This is the inner half of a toy's swinging arm, 200,000 a year. The datum is the hip axis: x toward the foot axis at 63 mm, z outward from the toy's middle plane. An 18 mm pivot ends at z = 49, with screw holes for 2.6 mm screws at x = ±6.3 and two curved pockets between them, 2.6 mm wide on that radius, over 104° each. Gears lie at z = 53 to 57: three idlers, 18.8 mm over the teeth with 3.2 mm bores, at x = 14.25, 31.5 and 48.75, and 12.8 mm gears at hip and foot. The foot gear has an 8 mm journal reaching in to z = 50.5; a 4.5 mm shaft passes the hip. The cover meets this half at z = 57.5, with 3.1 mm sockets opposite the idlers and 2 mm screws at (5, 12), (54, 11.8), (23.6, −10.4) and (69, −6). The body ends at z = 48. Swing torque reaches 0.57 N m, wheel torque 0.09 N m.

The idlers need three axles. I mould them as posts on the floor of an ABS tray, which saves three pins an arm and sets their spacing in the tool. Each post is about 3 mm thick, and its tip enters the cover's socket, so it is held at both ends. With 0.09 N m at a wheel gear of 5.6 mm pitch radius, a tooth carries 16 N and an idler's post 32 N. Over the 4.5 mm between shoulders that is 32 × 4.5 / 4 = 36 N mm, or 14 MPa.

Two curved dogs, 4 mm high, drop into the pivot's pockets. At 6.3 mm radius they share 0.57 / 0.0063 = 90 N, so the screws only clamp.

The tray has 1.25 mm walls and spans z = 49 to 57.5, 1 mm clear of the body. Rings and shoulders end at z = 52.75 and give the gears 0.25 mm of play. The foot journal runs in an 8.2 mm bore. The four screw bosses stand beside the gears, two of them in lugs on one edge, and small rims on them locate the cover.

The model, in build123d:

```python
"""Arm housing. The two screw lugs lie on the edge that faces away from the body's middle."""

import math
from build123d import *

ARM = 63
DRAFT = 1.0
BOSS_DRAFT = 0.6
SMALL_PILOT = 1.65
LARGE_CLEAR = 3.0
END_PLAY = 0.25
COARSE = 0.75
WHEEL_GEAR = 15
ARM_IDLER = 23
SHAFT_CORNERS = 4.5
HUB_D = 7
HUB_BORE = 7.2
SLEEVE_BOLTS = 6.3
SLEEVE_DOG = 52


def step(at, length, angle):
    return (at[0] + length * math.cos(math.radians(angle)), at[1] + length * math.sin(math.radians(angle)))


ARM_IN, ARM_SEAM, ARM_OUT, ARM_WALL = 49, 57.5, 60.5, 1.25
ARM_HIP_R, ARM_FOOT_R, ARM_HALF, ARM_WAIST = 12.6, 11.5, 13.6, (18, 40)
ARM_GEAR_Z, ARM_POST = (53, 57), 3
ARM_POSTS = [COARSE * ((WHEEL_GEAR + ARM_IDLER) / 2 + k * ARM_IDLER) for k in range(3)]
FOOT_JOURNAL, FOOT_SCREW = 8, step((ARM, 0), 8.5, -45)
ARM_LUGS = [(5, 12), (54, 11.8)]
ARM_SCREW = (23.6, -10.4)
ARM_SCREWS = [*ARM_LUGS, ARM_SCREW, FOOT_SCREW]
ARM_PANEL = [(20, 7), (46, 7), (55, 5.2), (68.5, 7)]  # its edge, waisted above the foot
ARM_CROSS_LINES, ARM_TICKS, ARM_RING_PITCH, ARM_LINE = (20, 41), (16, 46), ARM / 4, 0.6


def tan(degrees):
    return math.tan(math.radians(degrees))


def post(d, z0, z1, at=(0, 0), draft=BOSS_DRAFT):
    """A round boss or hole, d across at z0, narrowing toward z1."""
    plane, high = Plane((*at, z0), x_dir=(1, 0, 0), z_dir=(0, 0, 1 if z1 > z0 else -1)), abs(z1 - z0)
    return Solid.make_cone(d / 2, d / 2 - high * tan(draft), high, plane) if draft else Solid.make_cylinder(d / 2, high, plane)


def hole(d, z0, z1, at=(0, 0)):
    return post(d, z0, z1, at, 0)


def prism(sketch, z0, z1, draft=0.0):
    """The outline at z0, drawn to z1 and narrowing by the draft."""
    high = abs(z1 - z0)
    faces = [face if face.normal_at().Z > 0 else -face for face in sketch.faces()]
    solids = [Solid.extrude_taper(face, (0, 0, high), draft) if draft else Solid.extrude(face, (0, 0, high)) for face in faces]
    solids = [(solid if z1 > z0 else solid.mirror(Plane.XY)).moved(Pos(0, 0, z0)) for solid in solids]
    return solids[0] if len(solids) == 1 else Compound(solids)


def oblong(x0, x1, y0, y1, r=0.0):
    with BuildSketch() as sketch:
        with Locations(((x0 + x1) / 2, (y0 + y1) / 2)):
            RectangleRounded(abs(x1 - x0), abs(y1 - y0), r) if r else Rectangle(abs(x1 - x0), abs(y1 - y0))
    return sketch.sketch


def figure(points):
    return Face(Wire.make_polygon([Vector(*p) for p in points]))


def mouth(d, z, way, at=(0, 0), size=0.35):
    """The lead-in of a hole that opens at z and runs along way."""
    return post(d + 2 * size, z, z + way * size * 1.5, at, 45)


def sleeve_pockets(less, z0, z1):
    """The two kidney pockets in the sleeve's end; less makes them the arm's driving dogs."""
    def kidney(half, z):
        at = lambda r, angle: (*step((0, 0), r, angle), z)
        cap = lambda angle, way: (*step(step((0, 0), SLEEVE_BOLTS, angle), half, angle + 90 * way), z)
        out, within = SLEEVE_BOLTS + half, SLEEVE_BOLTS - half
        a, b = 90 - SLEEVE_DOG, 90 + SLEEVE_DOG
        arcs = [(at(out, a), at(out, 90), at(out, b)), (at(out, b), cap(b, 1), at(within, b)), (at(within, b), at(within, 90), at(within, a)), (at(within, a), cap(a, -1), at(out, a))]
        return Wire([Edge.make_three_point_arc(*arc) for arc in arcs])
    pocket = Solid.make_loft([kidney(1.3 - less, z0), kidney(1.3 - less - (z0 - z1) * tan(BOSS_DRAFT), z1)], ruled=True)
    return [pocket, pocket.rotate(Axis.Z, 180)]


def arm_outline(inset=0.0):
    hip, foot, half = ARM_HIP_R - inset, ARM_FOOT_R - inset, ARM_HALF - inset
    with BuildSketch() as outline:
        with BuildLine():
            for s in (1, -1):
                Polyline(step((0, 0), hip, s * 93), (ARM_WAIST[0], s * half), (ARM_WAIST[1], s * half), step((ARM, 0), foot, s * 85))
            ThreePointArc(step((0, 0), hip, 93), (-hip, 0), step((0, 0), hip, -93))
            ThreePointArc(step((ARM, 0), foot, 85), (ARM + foot, 0), step((ARM, 0), foot, -85))
        make_face()
    return outline.sketch


def arm_tray(rim, back, bevel, inset):
    """Half an arm from its seam at rim to its back, with a bevelled edge."""
    way = math.copysign(1, back - rim)
    rows = [(rim, inset), (back - way * (bevel + 0.4 * inset), inset + 0.15), (back - way * inset, 0.15 + bevel + 0.4 * inset)]
    return Solid.make_loft([arm_outline(less).face().outer_wire().moved(Pos(0, 0, z)) for z, less in rows], ruled=True)


def arm_lines(*rings):
    """The grooves on an arm's face: a panel that opens toward the foot, its cross lines, ticks to the edges, and rings."""
    half, edge = ARM_PANEL[0][1], ARM_LINE / 2
    with BuildSketch() as lines:
        for s in (1, -1):
            add(figure([(x, s * (y + way * edge)) for way in (1, -1) for x, y in ARM_PANEL[::way]][::-s]))
            add([oblong(x - edge, x + edge, s * half, s * ARM_HALF) for x in ARM_TICKS])
        add([oblong(x - edge, x + edge, -half - edge, half + edge) for x in ARM_CROSS_LINES])
        with Locations(*[(k * ARM_RING_PITCH, 0) for k in rings]):
            Circle(2.8 + edge)
            Circle(2.8 - edge, mode=Mode.SUBTRACT)
    return lines.sketch


floor = ARM_IN + ARM_WALL
with BuildPart() as bosses:
    add([post(4.6, floor - 0.2, ARM_SEAM, at) for at in ARM_SCREWS])
    add(arm_tray(ARM_SEAM, ARM_IN, 2, ARM_WALL / 2), mode=Mode.INTERSECT)
    add(post(COARSE * (WHEEL_GEAR + 2) + 0.8, ARM_SEAM, ARM_GEAR_Z[0] - END_PLAY, (ARM, 0)), mode=Mode.SUBTRACT)
with BuildPart() as housing:
    add(arm_tray(ARM_SEAM, ARM_IN, 2, 0))
    add([post(6, ARM_SEAM, ARM_IN + 2.6, at, DRAFT) for at in ARM_LUGS])
    add(arm_tray(ARM_SEAM, ARM_IN, 2, ARM_WALL), mode=Mode.SUBTRACT)
    add(prism(arm_lines(1, 2, 3, 4), ARM_IN, ARM_IN + 0.25), mode=Mode.SUBTRACT)
    add(sleeve_pockets(0.06, ARM_IN + 0.2, ARM_IN - 4))
    add(bosses.part)
    add([post(3.4, ARM_SEAM - 0.2, ARM_SEAM + 0.5, at, 10) for at in ARM_SCREWS])
    for x in ARM_POSTS:
        add([post(4.4, floor - 0.2, ARM_GEAR_Z[0] - END_PLAY, (x, 0)), post(ARM_POST + 0.1, floor, ARM_OUT - ARM_WALL - 0.4, (x, 0))])
    bore = FOOT_JOURNAL + HUB_BORE - HUB_D
    add([post(bore + 2.6, floor - 0.2, ARM_GEAR_Z[0] - END_PLAY, (ARM, 0)), post(HUB_D + 0.2, floor - 0.2, ARM_GEAR_Z[0] - END_PLAY)])
    add([hole(bore, floor, ARM_SEAM, (ARM, 0)), mouth(bore, ARM_GEAR_Z[0] - END_PLAY, -1, (ARM, 0), 0.3), hole(SHAFT_CORNERS + 0.5, ARM_IN - 1, ARM_SEAM)], mode=Mode.SUBTRACT)
    add([hole(LARGE_CLEAR, ARM_IN - 1, floor + 1, (s * SLEEVE_BOLTS, 0)) for s in (1, -1)], mode=Mode.SUBTRACT)
    add([post(SMALL_PILOT, ARM_SEAM + 0.5, ARM_SEAM - 5, at) for at in ARM_SCREWS], mode=Mode.SUBTRACT)

result = housing.part
```
